We need the core of a rubber water-pump impeller. It sits on an outboard's driveshaft and turns the rubber at up to 5,000 rpm.

The shaft is 12.7 mm thick. A 3 mm drive pin sticks out of it by 1.65 mm, 6.8 mm above the core's lower face. The core comes down from the shaft's top end and has to pass over that pin. It should be free to settle a little up or down, so that the impeller finds its place between the pump's faces.

The impeller is 14 mm high. Its root is 24 mm in diameter, and at least 2 mm of rubber must remain round the core.

Allow 1 Nm. Salt water and sand get everywhere. 5,000 a year.

Brass C360 suits this: it doesn't rust in the pump, turns quickly and is easy to broach.

The core is a plain sleeve 14 mm long, the full height of the rubber. The bore is 12.8 mm, a sliding fit on the shaft, so the impeller can settle between the pump's faces. The outside is 19.05 mm, which leaves about 2.5 mm of rubber at the root.

One keyway 3.1 mm wide takes the drive pin. It runs the whole length, as the core must slide down over the pin. Its floor is 8.2 mm from the axis, 0.2 mm beyond the pin's end, and about 1.2 mm of brass is left outside its corners. The rubber is moulded straight onto the sleeve.

The model, in CadQuery:

```python
"""Impeller hub."""

import cadquery as cq

IMPELLER_H = 14
IMPELLER_HUB, IMPELLER_KEY, KEYWAY = (12.8, 19.05), 8.2, 3.1

bore, outside = IMPELLER_HUB

hub = cq.Workplane("XY").circle(outside / 2).circle(bore / 2).extrude(IMPELLER_H)
keyway = cq.Workplane("XY").box(IMPELLER_KEY, KEYWAY, IMPELLER_H, centered=(False, True, False))

result = hub.cut(keyway)
```
